Ink tanks on a printer's moving carriage need a lid that keeps out dust and light. Take the mast's front face and the tray's rim as datums. The tray's long rims, 1.2 mm thick, have their outer faces 9 and 132 mm in front of the mast. M3 threads face outward at both ends, 288.8 mm apart, 45 and 90 in front and 12 above the rim. They belong to ears at the tray's ends, which rise 22 above the rim from 16.8 to 130.2 in front; the right-hand threads stand on posts, 13.8 beyond the tray. Six tanks, 43 mm across, stand centred at 108; their 24 mm necks end 50.2 above the rim. A 70 mm wide cable chain moves past, centred 175 from the left-hand threads as seen from the mast, and reaching 51 in front of it. Its way is cut through the tray's rear rim and floor too, 90 wide and to 72 in front; the floor lies 45.8 below the rim. Braking at full force tips the carriage up to 4.4 mm toward the mast. Used indoors; 150 a year.

At 150 a year a mould is out of the question, so the hood is 1.2 mm DC01, laser-cut, bent, welded and powder coated.

Its back stays 6 mm from the mast, because the carriage can nod 4.4 toward it. Front and back turn inward at the bottom in 10.5 mm ledges that rest on the tray's rims. The screws at the ends therefore only hold the hood down. The front ledge ends 1 mm short of the tanks, so it can't be wider.

The front rises 40 mm and then slopes back to a roof 83 mm above the rim. Even on the slope, the tank necks clear the sheet by about 2 mm.

The chain needs a way through, so a notch 96 mm wide is cut from the back to 59 mm in front of the mast. That leaves about 13 mm on each side of the chain and 8 in front of it, or 3 when the carriage nods.

Without walls, the notch would let dust and light in through roof and back over its whole width. A U of 1.2 mm sheet is therefore welded into it, 98 mm wide, 53 deep and 127 high, which ends 0.8 mm above the tray's floor. Its sides stand up to 4 mm outside the tray's cut-out, and below the rim they end 0.8 mm in front of the rear wall. A U narrow enough to pass through the cut-out, 89 mm wide, would leave a slit on each side and could jam. A 14 mm strip, welded to the foot of the U's front, covers the rest of the cut-out. To come off, the hood must be lifted 96 mm before it moves forward, so that the U clears the tanks' necks.

The right-hand end reaches 15 mm beyond the tray, which would leave it open below, 14 mm wide. A strip of black closed-cell EPDM foam closes it, 15 mm thick, 8 high and 114 long. It is glued to the tray's ear under the posts before the hood goes on, because a ledge on the hood couldn't pass the posts.

Front, slope and back reach as near to the end walls as the ledges do, so that only 0.2 mm stays open. If they ended where the roof's end bends begin, slits of 1.2 mm would be left at the corners. The bend reliefs at the roof's four corners, up to 4 mm long, are closed with a touch of weld.

The model, in CadQuery, leaves out the foam strip and the welds:

```python
"""Hood. x counts from the mast's middle, with the mast's front face at -20 and the printer's front toward -x; the tray's rim is at z = 110, the left-hand threads at y = -202."""

import math

import cadquery as cq

PROFILE = 40
HALF = PROFILE / 2
CLEAR = {3: 3.4, 4: 4.5, 5: 5.5, 6: 6.6, 8: 9}  # clearance holes
SHEET = 1.2
SEAM = 0.2
FOLD = 2 * SHEET  # outer bend radius of the covers
TUNNEL_Y = (-72, 18)
TRAY_Y = (-202, 73)
TRAY_TOP = 110
HOOD_GAP = 6  # to the mast, toward which the hood nods when the rising carriage is braked
HOOD_X, HOOD_Y, HOOD_EAVE, HOOD_TOP, HOOD_RIDGE, HOOD_NOTCH = (-161, -HALF - HOOD_GAP), (TRAY_Y[0] - SHEET, 88.4), 150, 193, -95, -80
HOOD_SCREWS = [(-110, 122), (-65, 122)]
HOOD_LEDGE = 10.5
LINER_Y, LINER_Z, LINER_BACK, LINER_FOOT = (TUNNEL_Y[0] - 4, TUNNEL_Y[1] + 4), 65, -31, 14  # laps the tray's cut-out for the chain, 0.8 clear of its floor and rear wall


def block(x, y, z):
    return (
        cq.Workplane("XY")
        .box(x[1] - x[0], y[1] - y[0], z[1] - z[0])
        .translate((sum(x) / 2, sum(y) / 2, sum(z) / 2))
    )


def prism(points, y):
    """A profile in (x, z), extruded from y[0] to y[1]."""
    return cq.Workplane("XZ", origin=(0, y[0], 0)).polyline(points).close().extrude(y[0] - y[1])


(x0, x1), (y0, y1) = HOOD_X, HOOD_Y
roof = [(x1, TRAY_TOP), (x1, HOOD_TOP), (HOOD_RIDGE, HOOD_TOP), (x0, HOOD_EAVE), (x0, TRAY_TOP)]
top, low = (HOOD_RIDGE + 2, x1 - FOLD), HOOD_TOP - FOLD - 0.6

# roof, front and back, with a ledge along the tray's rim
hood = (
    prism(roof, (y0 + SHEET + SEAM, y1 - SHEET - SEAM))
    .edges("|Y").fillet(FOLD)
    .faces("<Y or >Y").shell(-SHEET)
    .cut(block((x0 + HOOD_LEDGE, x1 - HOOD_LEDGE), (y0, y1), (TRAY_TOP, TRAY_TOP + SHEET)))
)
for end in ((y0, y0 + FOLD), (y1 - FOLD, y1)):  # room for the bends from the roof to the end walls
    hood = hood.cut(block((top[0] - SEAM, top[1] + SEAM), end, (HOOD_TOP - FOLD, HOOD_TOP)))
hood = hood.union(
    block(top, (y0, y1), (TRAY_TOP, HOOD_TOP))
    .edges("|X and >Z").fillet(FOLD)
    .faces("<X or >X or <Z").shell(-SHEET)
)

# end walls, a seam clear of the roof's inside
inset = SHEET + SEAM
slope = (HOOD_TOP - HOOD_EAVE) / (HOOD_RIDGE - x0)
drop = inset * math.hypot(1, slope)
ridge = HOOD_RIDGE - (HOOD_TOP - drop - low) / slope
eave = HOOD_EAVE + inset * slope - drop
wall_points = [(x1 - inset, TRAY_TOP), (x1 - inset, low), (ridge, low), (x0 + inset, eave), (x0 + inset, TRAY_TOP)]
for wall in ((y0, y0 + SHEET), (y1 - SHEET, y1)):
    hood = hood.union(prism(wall_points, wall))
hood = hood.cut(cq.Workplane("XZ").pushPoints(HOOD_SCREWS).circle(CLEAR[3] / 2).extrude(300, both=True))

(u0, u1), sink = LINER_Y, SHEET - SEAM  # the liner's edges melt 0.2 deep into roof, back and ledge
for back, ends in ((LINER_BACK, (LINER_Z, TRAY_TOP + sink)), (x1 - sink, (TRAY_TOP + sink, HOOD_TOP - sink))):
    hood = hood.union(block((HOOD_NOTCH, back), (u0, u1), ends).edges("|Z and <X").fillet(FOLD))
hood = hood.cut(
    block((HOOD_NOTCH + SHEET, x1), (u0 + SHEET, u1 - SHEET), (LINER_Z, HOOD_TOP))
    .edges("|Z and <X").fillet(SHEET)
)  # for the chain
hood = hood.union(
    block((HOOD_NOTCH - LINER_FOOT, HOOD_NOTCH), (u0 + FOLD, u1 - FOLD), (LINER_Z, LINER_Z + SHEET))
)  # covers the rest of the tray's cut-out

result = hood
```
